The body-side half of a drone's removable arm joint. Datum: the joint face, z = 0, with z pointing outward along the arm.

- Body stub: a nylon tube, 85 mm outside and 82 inside, that ends at z = -7. Six M3 screws, 60° apart, come through its wall at z = -28; the key lies midway between two of them.
- Arm: a nose of 78.9 mm diameter, 22 long, with an O-ring of 1.5 mm cord at z = -4 that seals in this part's bore. A ring with an M90 x 1.5 thread pulls it home over 7 mm of thread, with about 1.4 kN.
- Key: 4 x 4 x 16 mm, round-ended, along the axis, centred at z = -19 and 38.7 mm from the axis.
- Connector plate: 76.4 mm diameter, 2 thick, outer face at z = -23.
- Frame rib: two prongs, 79.6 mm over their outer edges, that reach out to z = -58 and must be joined to this part.
- Antenna mast: a 5 mm rod straight across at z = -53, in the plane of the key and the axis, at some stations.
- Load: 64 N at 442 mm from the face, across the axis.
- 180 a year, outdoors in rain.

Nearly every interface is round and on one axis, so the socket is turned from aluminium 6061-T6 and anodised. The keyway and the cross holes are milled and drilled afterwards.

The wall is thick only where something needs it. The M90 thread stands proud as a shoulder and stops against the stub's end. Behind it the outside is 81.6 mm, a glue fit in the stub. Round the 79 mm pilot bore the wall is 1.3 mm. At z = -28 a band 3.5 mm thick gives the six M3 screws their thread; they back up the bond, because nylon glues poorly.

From z = -32 inward only a 0.8 mm tail remains. It runs to z = -68 and so overlaps the rib's prongs by 10 mm. The tail also lengthens the bond to 61 mm. With 64 N at 480 mm from its middle, the pressure there is only about 0.6 MPa.

A 76.6 mm step at z = -23 seats the connector plate.

The model, in build123d:

```python
"""Socket. Its key is on the -x side, which is up on arms whose propeller turns clockwise; on the others the socket is fitted half a turn round."""

import math
from build123d import *

JOINT_R = 358
CLEAR_M5 = 5.5
SKIN = 1.5
STUB_D = 85
THREAD_D = 90
THREAD_L = 7
STUB_BORE = STUB_D - 2 * SKIN
SPIGOT_D = STUB_BORE - 0.4
PILOT_D = 79
PILOT_MOUTH = 1
COUPLING_BORE = 74.6
SEAT_D = 76.6
SEAT_L = 2
SOCKET_SEAT = -23
SOCKET_L, SOCKET_BAND, TAIL_BORE = 68, 31, 80  # the socket's thin tail reaches over the prongs of the rib
STUB_SCREW_Z = -28
COUPLING_SCREWS = range(30, 360, 60)
KEY_W, KEY_L, KEY_PLAY, KEY_Z = 4, 16, 0.2, -19  # parallel key DIN 6885 A
MAST_R = 305


def polar(r, angle, at=(0, 0)):
    return at[0] + r * math.cos(math.radians(angle)), at[1] + r * math.sin(math.radians(angle))


def half_section(points):
    """A sketch of (radius, z) points, to revolve about Z."""
    with BuildSketch(Plane.XZ) as section:
        with BuildLine():
            Polyline(*points, close=True)
        make_face()
    return section.sketch


def facing(at, way):
    """The place whose z axis points that way."""
    return Location(Plane(at, z_dir=way))


def round_the_coupling(z, d, angles=COUPLING_SCREWS):
    """Places on a diameter of the coupling, each with its z pointing out."""
    return [facing((*polar(d / 2, a), z), (*polar(1, a), 0)) for a in angles]


SOCKET_TAPS = round_the_coupling(STUB_SCREW_Z, SPIGOT_D)
SOCKET_MAST_HOLES = round_the_coupling(MAST_R - JOINT_R, SPIGOT_D, (0, 180))


def pierce(holes, depth=4):
    """Drills the listed holes through a thin wall of the part being built."""
    add([place * Solid.make_cylinder(d / 2, depth + 1, Plane.XY.offset(-depth)) for place, d in holes], mode=Mode.SUBTRACT)


THREAD_CHAMFER = 1
SOCKET_OUTSIDE = [(THREAD_D / 2 - THREAD_CHAMFER, 0), (THREAD_D / 2, -THREAD_CHAMFER), (THREAD_D / 2, THREAD_CHAMFER - THREAD_L), (THREAD_D / 2 - THREAD_CHAMFER, -THREAD_L),
                  (SPIGOT_D / 2, -THREAD_L), (SPIGOT_D / 2, 1 - SOCKET_L), (SPIGOT_D / 2 - 0.3, -SOCKET_L)]
SOCKET_INSIDE = [(PILOT_D / 2 + PILOT_MOUTH, 0), (PILOT_D / 2, -PILOT_MOUTH), (PILOT_D / 2, SOCKET_SEAT), (SEAT_D / 2, SOCKET_SEAT), (SEAT_D / 2, SOCKET_SEAT - SEAT_L),
                 (COUPLING_BORE / 2, SOCKET_SEAT - SEAT_L), (COUPLING_BORE / 2, -SOCKET_BAND), (TAIL_BORE / 2, -SOCKET_BAND - 1), (TAIL_BORE / 2, -SOCKET_L)]


def keyway():
    """The socket's keyway, drawn on its -x side."""
    with BuildSketch(Plane((-SPIGOT_D / 2, 0, KEY_Z), x_dir=(0, 0, 1), z_dir=(-1, 0, 0))) as outline:
        SlotOverall(KEY_L + KEY_PLAY / 2, KEY_W + KEY_PLAY / 2)
    return outline.sketch


with BuildPart() as socket:
    revolve(half_section(SOCKET_OUTSIDE + SOCKET_INSIDE[::-1]), Axis.Z)
    pierce([(place, 3) for place in SOCKET_TAPS], 5)
    pierce([(place, CLEAR_M5) for place in SOCKET_MAST_HOLES])
    extrude(keyway(), -KEY_W - 1, mode=Mode.SUBTRACT)

result = socket.part
```
